- Floor of the equipment bay in a 14.5 kg four-rotor aircraft, and upper jaw of the clamp that holds its four arms.
- Datum: centre of the rotor square; x aft, y right, mm.
- Arms lie below at 45° to x, 22 wide at the root. Two M4 bolts each, at radius 38 and 68, come from below; a circuit board covers the inner ones, so no spanner reaches them from above.
- Above: circuit boards on an M3 square of 30.5 at the centre, screws also from below. M3 posts at (-169, ±23), (±65.5, ±23) and (165, ±19).
- Video transmitter: M2 on a 25.5 square at x = 108; it runs hot.
- Two upright camera plates with tabs 13 × 2 at (-157, ±10.5).
- Two 6.3 mm battery leads at y = ±20.5, to be tied down near x = 108.
- Each arm lifts up to 67 N at radius 325.
- 1,000 a year.

All the interfaces lie in one plane, so this is a flat plate, routed from 4 mm 6061-T6 and anodised. No tool is needed beyond small cutters.

Since no spanner reaches the inner nuts, all are pressed in from above: 5.4 mm holes for M4 and 4.2 mm for M3. The bolts pull them against the deck. 6061 is soft enough for them to bite.

Four lobes follow the arms out to radius 76, past the outer bolts, so that each root is backed over its full 22 mm width. Between them the deck is 60 mm wide. Beyond them it narrows to between 56 and 48 mm, except for a front bay 72 mm wide.

A 16 mm square window under the transmitter lets air reach its underside. Slots of 14.5 × 2.3 mm take the camera plates' tabs with 0.15 mm a side, and 0.08 mm at the tabs' corners, where the slots' ends are round. Pairs of 3 mm holes at x = 100 and 116 let ties pass round each battery lead and the deck's edge.

The model, in FreeCAD:

```python
"""Lower deck."""

import math
import FreeCAD as App
import Part
from FreeCAD import Vector

PRESS_NUT = {3: (6.3, 1.5, 4.2), 4: (7.9, 2, 5.4)}  # body diameter, body height, shank diameter
CLEAR = {2: 2.2, 3: 3.2, 4: 4.2}  # close clearance holes
ROTORS = {"front left": (225, -1, 4), "rear left": (315, 1, 178), "rear right": (45, -1, 178), "front right": (135, 1, 2)}  # arm's bearing, hand (1: anticlockwise), a blade's bearing
ARM_ANGLES = [angle for angle, _, _ in ROTORS.values()]
DECK_T = 4
ROOT_W = 22
WAIST = 30  # half the body's width between two arms
BOLT_X = (38, 68)
LOBE_X = 76
STACK = 30.5  # the 30.5 x 30.5 M3 board stack
STANDOFF_AT = [(-169, 23), (-65.5, 23), (65.5, 23), (165, 19)]
LOWER_FRONT = [(-174, 27, 5), (-143, 26, 3), (-133, 36, 3), (-73, 36, 3), (-63, 27, 3)]
LOWER_REAR = [(72, 28, 20), (95, 25, 20), (125, 25, 60), (171, 24, 5)]
LOWER_FLANK = 27  # where the lobes over the arms leave the deck's sides
LOWER_WINDOW = [(-137, 4, 2), (-129, 12, 2), (-121, 4, 2)]
TIE_HOLE = 3
COOLING_WINDOW, CENTRE_HOLE = 16, 10
CAMERA_W = 19
SIDE_T = 2
SIDE_Y = (CAMERA_W + SIDE_T) / 2
TAB_X = -157
TAB_L = 13
TAB_PLAY = 0.15
TAB_SLOT = (TAB_L + 1.5, SIDE_T + 2 * TAB_PLAY)  # its round ends leave the tab's corners 0.17 lengthwise and 0.08 sideways
TIE_T = 1
BATTERY_LEAD = 6.3
VTX_X = 108
VTX_HOLES = 25.5
BATTERY_TIE_X, BATTERY_LEAD_Y = (100, 116), 20.5  # the leads are tied to the lower deck, clear of the transmitter's heat sink


def turned(x, y, angle):
    """The point x, y turned about the origin."""
    a = math.radians(angle)
    return (x * math.cos(a) - y * math.sin(a), x * math.sin(a) + y * math.cos(a))


def both_sides(points):
    return [(x, side * y) for x, y in points for side in (-1, 1)]


def square(side):
    return [turned(side / math.sqrt(2), 0, angle) for angle in ARM_ANGLES]


def outline(corners):
    """A face through (x, y, corner radius)."""
    points = [Vector(x, y, 0) for x, y, _ in corners]
    arcs = []
    for i, (_, _, r) in enumerate(corners):
        p = points[i]
        back = (points[i - 1] - p).normalize()
        ahead = (points[(i + 1) % len(points)] - p).normalize()
        inward = (back + ahead).normalize()
        half_angle = back.getAngle(ahead) / 2
        setback = r / math.tan(half_angle)
        arcs.append((p + back * setback, p + inward * (r / math.sin(half_angle) - r), p + ahead * setback))
    edges = []
    for i, (start, middle, end) in enumerate(arcs):
        edges.append(Part.LineSegment(arcs[i - 1][2], start).toShape())
        edges.append(Part.Arc(start, middle, end).toShape())
    return Part.Face(Part.Wire(edges))


def slot(x, y, length, width):
    """A face with round ends, centred on x, y."""
    r = width / 2
    s = length / 2 - r
    a, b = Vector(x - s, y - r, 0), Vector(x + s, y - r, 0)
    c, d = Vector(x + s, y + r, 0), Vector(x - s, y + r, 0)
    return Part.Face(Part.Wire([
        Part.LineSegment(a, b).toShape(),
        Part.Arc(b, Vector(x + length / 2, y, 0), c).toShape(),
        Part.LineSegment(c, d).toShape(),
        Part.Arc(d, Vector(x - length / 2, y, 0), a).toShape(),
    ]))


def about_x(half):
    return half + [(x, -y, r) for x, y, r in reversed(half)]


def lobe(angle):
    """The corners of a plate's lobe over one arm's root, clockwise."""
    return [(*turned(LOBE_X, side * ROOT_W / 2, angle), 7) for side in (1, -1)]


ROOT_OFFSET = ROOT_W / math.sqrt(2)  # where a root's side crosses the aircraft's axes
BOLTS = [turned(x, 0, angle) for angle in ARM_ANGLES for x in BOLT_X]
STANDOFFS = both_sides(STANDOFF_AT)
VTX_SCREWS = [(VTX_X + x, y) for x, y in square(VTX_HOLES)]
TAB_SLOTS = both_sides([(TAB_X, SIDE_Y)])
BATTERY_TIE_Y = BATTERY_LEAD_Y - (BATTERY_LEAD + TIE_T) / 2  # where a tie goes down through the deck

crotch, flank = WAIST - ROOT_OFFSET, LOWER_FLANK + ROOT_OFFSET
half = [*LOWER_FRONT, (-flank, LOWER_FLANK, 3), *lobe(135), (-crotch, WAIST, 8), (crotch, WAIST, 8), *lobe(45), (flank, LOWER_FLANK, 3), *LOWER_REAR]
up = Vector(0, 0, DECK_T)
deck = outline(about_x(half)).extrude(up)

c = COOLING_WINDOW / 2
windows = [outline(about_x(LOWER_WINDOW)), outline(about_x([(VTX_X - c, c, 3), (VTX_X + c, c, 3)]))]
windows += [slot(x, y, *TAB_SLOT) for x, y in TAB_SLOTS]
cutters = [window.extrude(up) for window in windows]
for places, d in ((BOLTS, PRESS_NUT[4][2]), (square(STACK), PRESS_NUT[3][2]), (STANDOFFS, CLEAR[3]), (VTX_SCREWS, CLEAR[2]), ([(0, 0)], CENTRE_HOLE),
                  (both_sides([(x, BATTERY_TIE_Y) for x in BATTERY_TIE_X]), TIE_HOLE)):
    cutters += [Part.makeCylinder(d / 2, DECK_T, Vector(x, y, 0)) for x, y in places]

result = deck.cut(cutters)
Part.show(result)
```
